This is the watertight lower shell of a 25 kg floating robot, built five times a year. Measure from its joint with the upper shell, which has a 3 mm rim reaching radius 300, and 327 near the bolts. The joint takes sixteen M6 bolts, at radius 319 (0°, 20° and 26° clockwise from each main axis) and 314 (diagonals), and eight M5 screws, 294 along and 28 beside the main axes. Below the rim, floats leave a clear radius of 225, and the draught allows 230 of depth. Inside, a battery tray stands on four 18 mm feet at (±62, ±116), which need a flat floor. Its 256 × 210 body begins 8 above that floor, and about 190 of inside depth is needed. An acoustic modem with an M16 stem hangs under the centre. Ashore the craft stands on a ring that bears on the shell's lower edge. Afloat, the floor lies 180 mm under salt water.

A deep, plain bowl suits vacuum forming, and ASA sheet keeps the tool cheap at five a year. The wall is drawn 3 mm thick throughout, which 3 mm sheet can't give: the bowl has 0.34 m² and its opening 0.13 m², so the sheet stretches 2.6 times and would end near 1.2 mm on average. Start from 8 mm sheet, which leaves 3.1 mm on average. Draw it into a hollow mould with a plug to help, so that the outside keeps its size, and mill the rim's upper face until 3 mm are left. The side tapers by 4° for release, from radius 205 under the flange to 191 at the floor, 204 below the joint. I round the lower corner at 50: the sheet stretches more evenly there, and the curve makes a stiff seat for the ring ashore. The floor stays flat out to radius 144, and the tray's feet reach 141. Water 180 mm deep presses with 1.8 kPa. Taken as a plate clamped at its edge, the floor sees 0.75 × 0.0018 × 144² / 3² = 3 MPa, which is low for ASA. Forming thins some places more than others; at 2 mm the floor would see 7 MPa, still low, so gauge each shell and reject a floor under 2 mm. The flange follows the upper shell's outline and has the same 24 holes, so that both can be drilled to one pattern. A single 16.2 mm hole in the middle takes the modem's stem.

The part in CadQuery (millimetres):

```python
"""Tub. Its joint with the upper shell is at z = -11."""

import math
import cadquery as cq

QUARTERS = (0, 90, 180, 270)
CLEAR = {3: 3.4, 4: 4.5, 5: 5.5, 6: 6.6}  # clearance holes
DECK_T = 8
ROOT_BOLT_R = 314
STRIP_R = 319
STRIP_BOLTS = (0, -20, -26)
WALL = 3
FLANGE_TOP = -DECK_T
FLANGE_BOTTOM = FLANGE_TOP - 2 * WALL
FLANGE_R, LOBE_R, LOBE_ANGLE, EAR_R = 300, 327, 29, 12
PORT_D = 16.2  # for the modem's M16 stem
TUB_R, TUB_BOTTOM, TUB_DRAFT, TUB_CORNER = 205, -215, 4, 50
TUB_FLOOR = TUB_BOTTOM + WALL
CARRIER_SCREWS = [(294, -28), (294, 28)]


def polar(r, angle, about=(0, 0)):
    return about[0] + r * math.cos(math.radians(angle)), about[1] + r * math.sin(math.radians(angle))


def turn(point, angle, about=(0, 0)):
    return polar(point[1], angle + 90, polar(point[0], angle, about))


def spin(points):
    """Revolves (radius, height) corners about z; a third number rounds that corner."""
    corners = [p[:2] for p in points]
    sketch = cq.Sketch().polygon([*corners, corners[0]])
    for x, y, radius in [p for p in points if len(p) == 3]:
        sketch = sketch.vertices(cq.selectors.NearestToPointSelector((x, y, 0))).fillet(radius).reset()
    return cq.Workplane("XZ").placeSketch(sketch).revolve(360, (0, 0, 0), (0, 1, 0))


def flange_prism(z0, z1):
    base = cq.Workplane("XY", origin=(0, 0, z0))
    body = base.circle(FLANGE_R).extrude(z1 - z0)
    lobe = (
        base.lineTo(*polar(LOBE_R, -LOBE_ANGLE))
        .threePointArc((LOBE_R, 0), polar(LOBE_R, LOBE_ANGLE))
        .close()
        .extrude(z1 - z0)
    )
    for a in QUARTERS:
        body = body.union(lobe.rotate((0, 0, 0), (0, 0, 1), a))
    ears = base.polarArray(ROOT_BOLT_R - 20, 45, 360, 4).slot2D(40 + 2 * EAR_R, 2 * EAR_R).extrude(z1 - z0)
    body = body.union(ears)

    def is_corner(edge):
        r = math.hypot(edge.Center().x, edge.Center().y)
        return abs(r - FLANGE_R) < 0.01 or abs(r - LOBE_R) < 0.01

    return body.edges("|Z").filter(is_corner).fillet(8)


STRIP_HOLES = [polar(STRIP_R, a) for a in STRIP_BOLTS]
FLANGE_BOLTS = [turn(p, a) for a in QUARTERS for p in (*STRIP_HOLES, polar(ROOT_BOLT_R, 45))]
FLANGE_SCREWS = [turn(p, a) for a in QUARTERS for p in CARRIER_SCREWS]
FORM_R = LOBE_R + 20


def tub_radius(z, inset=0):
    """Radius of the drafted wall at a height, on its outer face or so far inside it."""
    draft = math.radians(TUB_DRAFT)
    return TUB_R + (z - FLANGE_BOTTOM) * math.tan(draft) - inset / math.cos(draft)


JOINT = FLANGE_BOTTOM + WALL

tub = spin([
    (FORM_R, FLANGE_BOTTOM),
    (TUB_R, FLANGE_BOTTOM, 8),
    (tub_radius(TUB_BOTTOM), TUB_BOTTOM, TUB_CORNER),
    (0, TUB_BOTTOM),
    (0, TUB_FLOOR),
    (tub_radius(TUB_FLOOR, WALL), TUB_FLOOR, TUB_CORNER - WALL),
    (tub_radius(JOINT, WALL), JOINT, 8 + WALL),
    (FORM_R, JOINT),
])

part = tub.intersect(flange_prism(TUB_BOTTOM - 1, 0))

result = (
    part.faces(">Z")
    .workplane(origin=(0, 0, 0))
    .pushPoints(FLANGE_BOLTS)
    .hole(CLEAR[6])
    .pushPoints(FLANGE_SCREWS)
    .hole(CLEAR[5])
    .pushPoints([(0, 0)])
    .hole(PORT_D)
)
```
